- Houses the battery of a sewer crawler and slides onto its deck from behind.
- Datum: the deck slot's floor and centre line.
- Deck: dovetail slot 2.5 mm deep, 34 mm wide at the top, sides at 60 degrees. The case must find it by feel.
- Cell pack: 37.9 mm square with 9.4 mm corners, 145 mm long with its pads, centred 22.5 mm up. It goes in from an end.
- A cap closes each end with four M2 screws, at ±22.9 mm across, 7.5 and 30.5 mm up. Each joint must be watertight.
- Room: 55 mm wide, 50 mm high. Along the front 17 mm of the case it is only 50.6 mm wide, between the light pod's wings.
- Outside pressure: 1 bar, at 10 m of water.
- Changed with wet gloves. Extra weight on the machine is welcome, since it gives the tyres grip.
- 60 a year.

Weight is welcome, so the case is brass: about 735 mm² of section x 146 mm x 8.5 g/cm³ makes 0.9 kg. For sixty a year I mill it from solid.

A 38 mm square room runs right through, so it can be cut from both ends. Outside, the case is 50 mm wide, with 14 mm upper corners. The top wall is 3 mm; at 1 bar over a 38 mm span it sees about 8 MPa.

The dovetail has 0.1 mm of play. Over the first 9 mm it narrows to 33 mm, which lets it find the slot. The price is only 0.8 mm of brass between that taper and the front O-ring groove. The top wall leaves as little above the grooves at both ends.

Each end face has such a groove round the room, and four tapped holes outside it. A finger groove, 2.8 mm deep, runs along each flank for the gloves and leaves 3.2 mm of wall.

CAD program (CadQuery, mm):

```python
"""Battery case. The deck slot's floor lies at z = 23.5 and its centre line at y = 0; x runs to the rear."""

import math
import cadquery as cq

PITCH = {1.6: 0.35, 2: 0.4, 2.5: 0.45, 3: 0.5, 4: 0.7, 6: 1.0, 8: 1.25}
GROOVE_W = 1.6
GROOVE_DEPTH = 0.95
LAND = 0.7
BODY_TOP = 26
DECK_FLOOR, DECK_HALF, DOVETAIL = 23.5, 17, 60
DECK_FOOT, DOVETAIL_PLAY = DECK_HALF + (BODY_TOP - DECK_FLOOR) / math.tan(math.radians(DOVETAIL)), 0.1
CASE_X = (-57, 89)
BATTERY_W = 50
BATTERY_Z = (26.1, 68)
BATTERY_R = 14
GRIP_X, GRIP_Z, GRIP_R, GRIP_DEPTH = (-36, 66), 50.5, 5, 2.8
CELL_Z = 46
CELL_ROOM = 38
CAP_SCREWS = [(s * 22.9, z) for s in (-1, 1) for z in (31, 54)]
DOVETAIL_NOSE = 16.5
DOVETAIL_LEAD = 9


def across(x, z=0):
    """The workplane square to X at x, with its own x along Y and its own y along Z."""
    return cq.Workplane("YZ", origin=(x, 0, z))


def tapped(body, x, points, into, size, depth):
    """Blind tapped holes: the thread, and the tap drill two pitches deeper."""
    thread = across(x).pushPoints(points).circle(size / 2).extrude(into * depth)
    drill = across(x).pushPoints(points).circle((size - PITCH[size]) / 2).extrude(into * (depth + 2 * PITCH[size]))
    return body.cut(thread).cut(drill)


def cell_room(x, length, less=0.0):
    width = CELL_ROOM - 2 * less
    outline = cq.Sketch().rect(width, width).vertices().fillet(CELL_ROOM / 4 - less)
    return across(x, CELL_Z).placeSketch(outline).extrude(length)


def seal_groove(x, into):
    """An O-ring's groove round an opening; into is +1 or -1 along X."""
    outer = cell_room(x, into * GROOVE_DEPTH, 0.1 - LAND - GROOVE_W)
    return outer.cut(cell_room(x, into * GROOVE_DEPTH, 0.1 - LAND))


def dovetail(play=0.0):
    half, rise = DECK_HALF - play, play / math.tan(math.radians(DOVETAIL))
    return [
        (play + rise - DECK_FOOT, DECK_FLOOR + play),
        (DECK_FOOT - play - rise, DECK_FLOOR + play),
        (half, BODY_TOP),
        (half, BODY_TOP + 0.5),
        (-half, BODY_TOP + 0.5),
        (-half, BODY_TOP),
    ]


front, rear = CASE_X
part = (
    cq.Workplane("XY", origin=(front, 0, BATTERY_Z[0]))
    .box(rear - front, BATTERY_W, BATTERY_Z[1] - BATTERY_Z[0], centered=(False, True, False))
    .edges("|X and >Z")
    .fillet(BATTERY_R)
)
part = part.union(across(front).polyline(dovetail(DOVETAIL_PLAY)).close().extrude(rear - front))

for side in (-1, 1):  # the dovetail's nose tapers, and finds the deck's slot
    part = part.cut(
        cq.Workplane("XY", origin=(0, 0, DECK_FLOOR))
        .polyline([
            (front, side * DOVETAIL_NOSE),
            (front + DOVETAIL_LEAD, side * DECK_FOOT),
            (front, side * DECK_FOOT),
        ])
        .close()
        .extrude(BATTERY_Z[0] - DECK_FLOOR)
    )

part = part.cut(cell_room(front, rear - front))

for side, x in zip((-1, 1), CASE_X):
    part = part.cut(seal_groove(x, -side))
    part = tapped(part, x, CAP_SCREWS, -side, 2, 5.8)
    # Finger groove
    y = side * (BATTERY_W / 2 + GRIP_R - GRIP_DEPTH)
    r, d = side * GRIP_R, GRIP_R * math.sqrt(0.5)
    groove = (
        cq.Workplane("XY", origin=(0, y, GRIP_Z))
        .moveTo(GRIP_X[0] - GRIP_R, 0)
        .threePointArc((GRIP_X[0] - d, side * d), (GRIP_X[0], r))
        .lineTo(GRIP_X[1], r)
        .threePointArc((GRIP_X[1] + d, side * d), (GRIP_X[1] + GRIP_R, 0))
        .close()
        .revolve(360, (0, 0, 0), (1, 0, 0))
    )
    part = part.cut(groove)

result = part
```
